A crawling robot's right arm is a hollow, bent infant's arm in two halves round a metal core, and this is the half next to the body. Positions are from the shoulder axis with the arm raised, x ahead and z up; depths count outward from the robot's middle plane. The halves meet at depth 93.5. The core is a 6 mm plate between 87.5 and 93.5, with a 32 mm round eye on the axis, a bar 17 mm wide at the forearm, and 6.3 mm holes at (36, -27), (80, -61) and (146, -58). A fixed 43 mm round bearing nose reaches into the arm up to depth 85. A 3 mm felt ring on the torso's face at 63 must be squeezed by about 0.6 mm. The hand, near (166, -66), strikes carpet with 30 N. Two of these a year.

The strike should reach the metal quickly, so the shell only shapes the arm and hands its load to the core. It is printed in PA12 lying flat, and as an open half it empties its powder easily.

The skin is 2.5 mm thick. At each of the core's three holes a 12 mm column with a 4 mm bulkhead crosses the arm. The last one is some 21 mm from the striking point, so little of the arm bends as bare shell. The core lies flush in a pocket 6 mm deep with 0.2 mm play all round. Below it each column has a hole for an M3 insert, 7.5 mm deep.

A flat at depth 65.4 faces the shoulder and squeezes the felt to 2.4 mm. The bore through it is 44.5 mm wide, which leaves 0.75 mm round the bearing nose as the arm swings.

CAD program (build123d, mm):

```python
"""Right arm inner."""

import math
from functools import cache
from build123d import *

ARM = [  # the left arm from shoulder to finger tips, about the shoulder's axis
    (-27, 12, -21, 21, 76, 8, 2), (-29, -4, -6, 29, 78, 21, 2.3), (-19, -21, 14, 29, 80, 26, 2.5), (3, -32, 35, 19, 82, 25, 2.5),
    (24, -47, 56, -2, 85, 22, 2.3), (46, -67, 72, -27, 87, 20, 2.2), (74, -82, 86, -41, 87, 20, 2.2), (106, -84, 108, -43, 85, 19, 2.2),
    (134, -80, 130, -42, 83, 19, 2.3), (156, -73, 150, -37, 81, 20, 2.5), (168, -64, 165, -38, 80, 15, 2.5), (172, -53, 171, -45, 80, 5, 2)]
ARM_WALL = 2.5
PRINT_PLAY = 0.2
BEARING_W = 7
BEARING_AT = 66
BEARING_GAP = 5
BEARINGS_AT = BEARING_AT, BEARING_AT + BEARING_W + BEARING_GAP
SHOULDER_FACE = 63
HOLDER_NOSE = 43
HOLDER_END = BEARINGS_AT[1] + BEARING_W
RING_H = 2.5
FELT_T = 3
FELT_SQUEEZE = 0.6
ARM_ROOT = SHOULDER_FACE + FELT_T - FELT_SQUEEZE
CORE_AT = HOLDER_END + RING_H
CORE_T = 6
CORE_W = 17
CORE_EYE = 32
ELBOW, WRIST = (80, -61), (146, -58)
CORE_HOLES = [(ELBOW[0] * 0.45, ELBOW[1] * 0.45), ELBOW, WRIST]
ARM_SEAM = CORE_AT + CORE_T
BOSS_D = 10
INSERT_HOLE = 7.5
BELOW = (Align.CENTER, Align.CENTER, Align.MAX)


def row_at(rows, t):
    """The row at place t, on a smooth curve through the given ones."""
    k = min(max(int(t), 0), len(rows) - 2)
    b, c, s = rows[k], rows[k + 1], t - k
    a = rows[k - 1] if k else [2 * p - q for p, q in zip(b, c)]
    d = rows[k + 2] if k + 2 < len(rows) else [2 * q - p for p, q in zip(b, c)]
    return [q + s * (r - p + s * (2 * p - 5 * q + 4 * r - u + s * (3 * (q - r) + u - p))) / 2 for p, q, r, u in zip(a, b, c, d)]


def inner_row(rows, t, wall):
    """That row, moved inward by a wall."""
    row, step = row_at(rows, t), [q - p for p, q in zip(row_at(rows, t - 0.2), row_at(rows, t + 0.2))]
    under, over, depth = math.hypot(*step[:2]), math.hypot(*step[2:4]), math.dist(row[:2], row[2:4])
    along = ((step[0] + step[2]) * (row[3] - row[1]) - (step[1] + step[3]) * (row[2] - row[0])) / depth / 2
    return [row[0] - wall * step[1] / under, row[1] + wall * step[0] / under, row[2] + wall * step[3] / over, row[3] - wall * step[2] / over,
            row[4], row[5] - wall * abs(along) / math.hypot(along, step[5]), row[6]]


def on_row(row, turn):
    """A point of a row's outline: turn 0 is underneath, a quarter is toward +y."""
    x0, z0, x1, z1, y, half, n = row
    c, s = math.cos(math.tau * turn), math.sin(math.tau * turn)
    r = (abs(c) ** n + abs(s) ** n) ** (-1 / n)
    return Vector((x0 + x1 + (x0 - x1) * r * c) / 2, y + half * r * s, (z0 + z1 + (z0 - z1) * r * c) / 2)


def body(rows, wall=0.0):
    """The smooth solid through the rows; with a wall, the room inside it."""
    outlines = [[on_row(inner_row(rows, k / 2, wall), (i + 0.5) / 24) for i in range(24)] for k in range(2 * len(rows) - 1)]
    return Solid.make_loft([Wire([Edge.make_spline(points, periodic=True, parameters=list(range(25)))]) for points in outlines])


def beyond(plane, size=600):
    """All that lies on the side of a plane that its z points to."""
    return Solid.make_box(size, size, size, Plane(plane.from_local_coords((-size / 2, -size / 2, 0)), plane.x_dir, plane.z_dir))


def post(plane, x, y, d, start, end):
    """A round bar that stands square on a plane."""
    return Solid.make_cylinder(d / 2, end - start, Plane(plane.from_local_coords((x, y, start)), plane.x_dir, plane.z_dir))


def core_outline(grow=0.0):
    """Tapers from the eye to the elbow."""
    reach, eye, bar = Vector(ELBOW).length, CORE_EYE / 2 + grow, CORE_W / 2 + grow
    lean = (eye - bar) / reach
    flank = [(x + r * lean, r * math.sqrt(1 - lean**2)) for x, r in ((0, eye), (reach, bar))]
    with BuildSketch() as outline:
        Circle(eye)
        Polygon(*[(x, -y) for x, y in flank], *flank[::-1], align=None, rotation=math.degrees(math.atan2(ELBOW[1], ELBOW[0])))
        SlotCenterPoint((Vector(ELBOW) + Vector(WRIST)) / 2, WRIST, 2 * bar)
    return outline.sketch


def arm_screws(out):
    return [Plane((x, out, z), (1, 0, 0), (0, 1, 0)) for x, z in CORE_HOLES]


def armpit(out):
    """The flat that faces the shoulder."""
    return post(Plane.ZX, 0, 0, 150, 40, out)


@cache
def arm_shell():
    """Both halves of the left arm as one; a bulkhead crosses it at each screw."""
    with BuildPart() as room:
        add(body(ARM, ARM_WALL))
        add(armpit(ARM_ROOT + ARM_WALL), mode=Mode.SUBTRACT)
        for place, slope, width in zip(arm_screws(ARM_SEAM), (38, 18, -3), (32, 24, 24)):
            with Locations(place.location * Rot(Z=slope)):
                Cylinder(BOSS_D / 2 + 1, 70, mode=Mode.SUBTRACT)
                Box(4, width, 70, mode=Mode.SUBTRACT)
    with BuildPart() as shell:
        add(body(ARM))
        add(armpit(ARM_ROOT), mode=Mode.SUBTRACT)
        add(room.part, mode=Mode.SUBTRACT)
    return shell.part


@cache
def make_left_arm_inner():
    with BuildPart() as inner:
        add(arm_shell())
        add(beyond(Plane.ZX.offset(ARM_SEAM)), mode=Mode.SUBTRACT)
        with BuildSketch(Plane.XZ.offset(-ARM_SEAM)):  # the core lies in the bulkheads
            add(core_outline(PRINT_PLAY))
        extrude(amount=CORE_T, mode=Mode.SUBTRACT)
        add(post(Plane.ZX, 0, 0, HOLDER_NOSE + 1.5, ARM_ROOT - 1, CORE_AT), mode=Mode.SUBTRACT)
        with Locations(*arm_screws(CORE_AT)):
            Cylinder(2, INSERT_HOLE, align=BELOW, mode=Mode.SUBTRACT)
    return inner.part


left = make_left_arm_inner()

with BuildPart() as right:
    mirror(left, about=Plane.XZ)

result = right.part
```
